This part is the body of a palm-sized camera quadcopter and guards its propellers. Datum: centre of the craft on the floor, x forward, z up, mm.

- Four motors at (±30, ±30): base 14.6 across, underside at z = 3.2, four M2 screws from below on a 9 circle. Shaft end and a 4 mm clip hang 1.5 below the base.
- Propellers 50.9 across, sweeping z = 14.7 to 18.9.
- Flight board, 28.5 square, dampers at (±18.4, 0) and (0, ±18.4), undersides at z = 17.4. Battery deck on the same axes, top at z = 8.7. Both take 1.4 tapping screws. Four motor sockets, 5.5 x 3.2, hang under the board at (±3.3, ±13.05), with their plugs down to z = 12.8.
- Canopy: feet at (55, ±6.3), z = 15.5, screwed from below; wells at (-8.2, ±8.2), z = 31.5, 2 mm tapping screws from above.
- Loads: 1.8 N up per motor, 2.9 N down from the deck, 11 N down per well.
- Hits walls; 0 to 40 °C. 5,000 a year.

Everything hangs on this piece and it takes the crashes, so I mould it in one shot of polypropylene, which is light and yields instead of cracking. It has to be an impact copolymer, as the plain homopolymer turns brittle near 0 °C. Guards and posts are drafted, and the mould needs no slides.

The guards are bored to 53.2 mm, 1.15 mm clear of the blade tips, and stand from z = 13.6 to 20.1, or 17.4 under the board. Five spiral struts carry each motor seat. Four are 1.9 mm wide and one is 4.4 mm. The seat is 2.2 mm thick with a 0.2 mm recess that locates the motor and a 5 mm hole that clears the clip.

Four posts take the board's screws from above and the deck's from below. Two stays lean in from the rear guards to the canopy's wells. Each carries 11 N at 3.0 mm from its middle: 33 N mm / 3.0 mm³ = 11 MPa in bending, and 11 N / 9.8 mm² = 1.1 MPa in compression, 12 MPa in all. Steel coming up past the guard forms their undersides, so they need no slide either.

CAD program (CadQuery, mm):

```python
"""Frame."""

import math
import cadquery as cq

MOTOR_XY = 30
DRAFT = 1
SIDES = (-1, 1)
ROTORS = [(-1, -1, 1, 24), (1, -1, -1, 127), (-1, 1, -1, 68), (1, 1, 1, 71)]
GUARD_Z0, GUARD_Z1, FLARE_Z = 13.6, 20.1, 17.4
BORE_R, FLARE_R, FLARE_ROUND = 26.6, 27.8, 4.5
GUARD_R0, GUARD_R1, GUARD_SWEEP = 27.8, 28.7, 40
SEAT_Z0, SEAT_T, SEAT_BORE = 1.2, 2.2, 5
RECESS_D, RECESS_DEPTH = 14.9, 0.2  # locates the motor
SEAT_EYE_D, SEAT_EYE_R, SEAT_EYE_ANGLE = 1.8, 7.6, 48
SEAT_Z1 = SEAT_Z0 + SEAT_T
BOWL_R, BOWL_END, BOWL_RISE = 9, 27.4, 11.6  # the struts lie flat to this radius, then climb to the guard
STRUT_W, ARM_W, STRUT_COUNT, STRUT_START = 1.9, 4.4, 5, -3
STRUT_ARC = [(27.6, -0.5), (14, 25), (8.4, 112)]  # radius, angle
ARM = 3  # which strut is the broad one
WEB_AT, WEB_R, WEB_T, WEB_ARC = 42.6, 8.2, 1.2, 110
LINK = (2.4, 6)
TRAY_HALF, TRAY_T, TRAY_WALL, TRAY_OPEN = 21, 1.4, 1.4, 16.6  # the flight board's well; it has a floor only round the posts
RELIEF_HALF = 15.2  # the guards are lowered under the flight board
SOCKET_RELIEF_W = 13.2  # and thinned beside the motor sockets
BOARD_POST_D, PILOT_14, PILOT_2, PILOT_DEPTH = 3.6, 1.1, 1.55, 4.8
POST_WAIST = 12.8  # where the holes of board screw and deck screw meet
STAY_AT, STAY_Z, STAY_W, STAY_ROOT_W = 11.6, 31.5, 4.2, 6.6  # the two stays under the canopy's wells
STAY_BACK = [(15.7, FLARE_Z - 1), (15.45, 26.5), (13.5, STAY_Z)]  # radius, height
STAY_UNDER = [(13.9, GUARD_Z0 - 1), (13.7, 22.6), (12.2, 26), (9.4, 28.8)]  # with a haunch under the knee
FOOT_X = 55
FOOT_Y = 6.3
FOOT_Z = 15.5
SHELF_EAR = 2.6
SHELF = [(49, 15), (52.6, 15), (57.1, 7.6), (55, 3.8), (53.2, 2.6)]  # its left half
HOOK_ANGLE, HOOK_W, HOOK_ROOT, HOOK_GAP, HOOK_T = 30, 6, 2, 1, 1.2
CLEAR_2 = 2.2
PLATE_T = 1.5
DECK_Z0 = 7.2
DECK_Z1 = DECK_Z0 + PLATE_T
MOUNT_PCD = 9
FC_HOLES = 26
FC_POST = FC_HOLES / math.sqrt(2)
FC_POSTS = [(FC_POST, 0), (0, FC_POST), (-FC_POST, 0), (0, -FC_POST)]
DAMPER_TIP = 3.2


def polar(r, angle):
    return r * math.cos(math.radians(angle)), r * math.sin(math.radians(angle))


def taper(height):
    return height * math.tan(math.radians(DRAFT))


def turned(points):
    """A solid of revolution about z from (radius, z) corners."""
    return cq.Workplane("XZ").polyline(points).close().revolve(360, (0, 0, 0), (0, 1, 0))


def drafted_pin(d, z0, z1):
    """A round boss or core pin that is d across at z0 and grows toward z1."""
    return turned([(0, z0), (d / 2, z0), (d / 2 + taper(abs(z1 - z0)), z1), (0, z1)])


def pilot(d, mouth, floor):
    """A moulded hole that is d across half way down."""
    return drafted_pin(d - taper(abs(floor - mouth)), floor, mouth)


def both_sides(points):
    """A half outline (x, y), with its mirror image across the centre line."""
    return points + [(x, -y) for x, y in points[::-1] if y]


def turn(shape, angle):
    return shape.rotate((0, 0, 0), (0, 0, 1), angle)


def placed(shape, points):
    """Copies of a shape at points in plan."""
    return cq.Workplane().pushPoints(points).eachpoint(lambda loc: shape.val().moved(loc))


MOTOR_POINTS = [(a * MOTOR_XY, b * MOTOR_XY) for a, b, _, _ in ROTORS]
MOUNT_HOLES = [polar(MOUNT_PCD / 2, 45 + 90 * k) for k in range(4)]
FEET = [(FOOT_X, s * FOOT_Y) for s in SIDES]
QUARTERS = [90 * k for k in range(4)]
REAR_DIAGONALS = [180 + 45 * s for s in SIDES]


def in_each_guard(shape):
    """A shape drawn about the front left motor, mirrored into all four guards."""
    left = shape.translate((MOTOR_XY, MOTOR_XY, 0))
    front = [left, left.mirror("XZ")]
    return front + [one.mirror("YZ") for one in front]


def bowl(z):
    """The line (radius, height) that the struts follow, from height z at the seat."""
    return [(0, z), (BOWL_R, z), (BOWL_END, z + BOWL_RISE)]


def strut_line(k):
    start = STRUT_START + 360 * k / STRUT_COUNT
    return cq.Edge.makeThreePointArc(*[cq.Vector(*polar(r, start + angle), 0) for r, angle in STRUT_ARC])


def strut(k):
    """The plan of a strut: a curved slot with round ends."""
    line = strut_line(k)
    half = (ARM_W if k == ARM else STRUT_W) / 2
    centre = line.arcCenter()
    start, middle, end = [line.positionAt(t) for t in (0, 0.5, 1)]

    def beside(point, side):
        return point + (point - centre).normalized() * (side * half)

    first = beside(start, 1)
    return (
        cq.Workplane()
        .moveTo(first.x, first.y)
        .threePointArc(beside(middle, 1), beside(end, 1))
        .threePointArc(end + line.tangentAt(1) * half, beside(end, -1))
        .threePointArc(beside(middle, -1), beside(start, -1))
        .threePointArc(start - line.tangentAt(0) * half, first)
        .close()
    )


def spokes():
    """Five spiral struts that close round the motor's seat; the inmost is the broad arm."""
    struts = cq.Workplane().circle(STRUT_ARC[-1][0]).extrude(1)
    for k in range(STRUT_COUNT):
        struts = struts.union(strut(k).extrude(1))
    rim = struts.faces("<Z").val().outerWire()
    holes = (
        cq.Workplane()
        .circle(SEAT_BORE / 2)
        .pushPoints(MOUNT_HOLES)
        .circle(CLEAR_2 / 2)
        .polarArray(SEAT_EYE_R, STRUT_START + SEAT_EYE_ANGLE, 360, STRUT_COUNT)
        .circle(SEAT_EYE_D / 2)
        .extrude(GUARD_Z1)
    )
    recess = [(RECESS_D / 2, SEAT_Z1), (RECESS_D / 2, SEAT_Z1 - RECESS_DEPTH), (0, SEAT_Z1 - RECESS_DEPTH)]
    plan = cq.Workplane(obj=cq.Solid.extrudeLinear(rim, [], cq.Vector(0, 0, GUARD_Z1)))
    return plan.intersect(turned(bowl(SEAT_Z0) + bowl(SEAT_Z1)[:0:-1] + recess)).cut(holes)


def web():
    """The concave wall between two guards."""
    centre, thin = WEB_AT + WEB_T / 2 + WEB_R, taper(GUARD_Z1 - GUARD_Z0)
    wall = (
        cq.Workplane("XZ")
        .polyline([(WEB_R + thin, GUARD_Z0), (WEB_R + WEB_T - thin, GUARD_Z0), (WEB_R + WEB_T, GUARD_Z1), (WEB_R, GUARD_Z1)])
        .close()
        .revolve(WEB_ARC, (0, 0, 0), (0, 1, 0))
    )
    return turn(wall, 180 - WEB_ARC / 2).translate((centre, 0, 0))


def shelf(z0, z1):
    """The shelf under the canopy's feet."""
    return (
        cq.Workplane(origin=(0, 0, z0))
        .polyline(both_sides(SHELF))
        .close()
        .extrude(z1 - z0)
        .pushPoints(FEET)
        .circle(SHELF_EAR)
        .extrude(z1 - z0)
    )


def hook():
    """The hook on a rear guard, drawn at +x of the motor."""
    root, out = BORE_R, GUARD_R1 + HOOK_GAP
    length = out + HOOK_T - root
    top = cq.Workplane(origin=(0, 0, GUARD_Z1))
    bar = top.center(root + length / 2, (HOOK_W - HOOK_ROOT) / 2).rect(length, HOOK_ROOT).extrude(GUARD_Z0 - GUARD_Z1, taper=DRAFT)
    lip = (
        cq.Workplane(origin=(0, 0, GUARD_Z1))
        .center(out + HOOK_T / 2, 0)
        .rect(HOOK_T, HOOK_W)
        .extrude(GUARD_Z0 - GUARD_Z1, taper=DRAFT)
    )
    return bar.union(lip)


def stay_slice(side):
    """A side outline, cut to the tapering width of a stay."""
    foot = STAY_UNDER[0][1]
    width = [(-STAY_ROOT_W / 2, foot), (STAY_ROOT_W / 2, foot), (STAY_W / 2, STAY_Z), (-STAY_W / 2, STAY_Z)]
    return (
        cq.Workplane("XZ")
        .polyline(side)
        .close()
        .extrude(30, both=True)
        .intersect(cq.Workplane("YZ").polyline(width).close().extrude(20))
    )


def stay():
    """A post on a rear guard that leans in under a well of the canopy, drawn along +x."""
    tip = STAY_UNDER[-1][0]
    post = stay_slice([*STAY_BACK, (tip, STAY_Z), (tip, STAY_BACK[0][1])])
    return post.cut(pilot(PILOT_2, 0, -PILOT_DEPTH - 1).translate((STAY_AT, 0, STAY_Z)))


def under_stay():
    """The steel that forms a stay's underside comes up past the guard."""
    return stay_slice([*STAY_UNDER, (STAY_UNDER[-1][0], STAY_UNDER[0][1])])


def board_seat():
    """The room that the flight board, its dampers and its motor sockets take from the guards."""
    room = (
        cq.Workplane(origin=(0, 0, FLARE_Z))
        .rect(2 * RELIEF_HALF, 2 * RELIEF_HALF)
        .extrude(GUARD_Z1 - FLARE_Z)
        .pushPoints(FC_POSTS)
        .circle(DAMPER_TIP + 0.2)
        .extrude(GUARD_Z1 - FLARE_Z)
    )
    sockets = cq.Sketch().rect(SOCKET_RELIEF_W, 2 * RELIEF_HALF).vertices().fillet(1)
    return room.union(
        cq.Workplane(origin=(0, 0, FLARE_Z)).placeSketch(sockets).extrude(GUARD_Z0 - FLARE_Z, taper=DRAFT)
    )


deep = GUARD_Z1 - GUARD_Z0
throat = (BORE_R + 0.1, FLARE_Z - 0.2)
guard = (
    cq.Workplane("XZ")
    .moveTo(GUARD_R0, GUARD_Z0)
    .radiusArc((GUARD_R1, GUARD_Z1), GUARD_SWEEP)
    .lineTo(0, GUARD_Z1)
    .lineTo(0, GUARD_Z0)
    .close()
    .revolve(360, (0, 0, 0), (0, 1, 0))
)
bore = (
    cq.Workplane("XZ")
    .moveTo(*throat)
    .radiusArc((FLARE_R, GUARD_Z1), FLARE_ROUND)
    .lineTo(0, GUARD_Z1)
    .lineTo(0, GUARD_Z0)
    .lineTo(BORE_R, GUARD_Z0)
    .close()
    .revolve(360, (0, 0, 0), (0, 1, 0))
)
collar = turned([(0, GUARD_Z0), (GUARD_R1 + 0.05 + taper(deep), GUARD_Z0), (GUARD_R1 + 0.05, GUARD_Z1), (0, GUARD_Z1)])
collars = [collar.translate((x, y, 0)) for x, y in MOTOR_POINTS]


def well(half, floor):
    """A square core that is 2 * half across at its floor and opens upward."""
    mouth = 2 * (half + taper(deep - floor))
    return cq.Workplane(origin=(0, 0, GUARD_Z1)).rect(mouth, mouth).extrude(floor - deep, taper=DRAFT)


pocket = well(TRAY_HALF - TRAY_WALL, TRAY_T).union(well(TRAY_OPEN, 0))
for ring in collars:
    pocket = pocket.cut(ring)

frame = placed(guard, MOTOR_POINTS).combine()
# webs and links between the guards
for q in QUARTERS:
    frame = frame.union(turn(web(), q))
frame = frame.union(
    cq.Workplane(origin=(0, 0, GUARD_Z1)).polarArray(MOTOR_XY, 0, 360, 4).rect(*LINK).extrude(-deep, taper=DRAFT)
)
# well for the flight board
frame = frame.union(
    cq.Workplane(origin=(0, 0, GUARD_Z1)).rect(2 * TRAY_HALF, 2 * TRAY_HALF).extrude(-deep, taper=DRAFT)
).cut(pocket)
# shelf for the canopy's feet, with a cheek up each guard
frame = frame.union(shelf(GUARD_Z0, FOOT_Z))
for ring in collars[1::2]:
    frame = frame.union(shelf(FOOT_Z, GUARD_Z1).intersect(ring))
for one in in_each_guard(turn(hook(), -HOOK_ANGLE))[2:]:
    frame = frame.union(one)
frame = frame.cut(placed(bore, MOTOR_POINTS)).cut(board_seat())
# posts: the flight board stands on them, the deck hangs under them
for end in (DECK_Z1, FLARE_Z):
    frame = frame.union(placed(drafted_pin(BOARD_POST_D, end, GUARD_Z0), FC_POSTS))
for mouth in (DECK_Z1, FLARE_Z):
    frame = frame.cut(placed(drafted_pin(PILOT_14 - 0.05, POST_WAIST, mouth), FC_POSTS))
for d in REAR_DIAGONALS:
    frame = frame.union(turn(stay(), d))
for d in REAR_DIAGONALS:
    frame = frame.cut(turn(under_stay(), d))
frame = frame.cut(cq.Workplane().pushPoints(FEET).circle(CLEAR_2 / 2).extrude(FOOT_Z))
for one in in_each_guard(spokes()):
    frame = frame.union(one)

result = frame
```
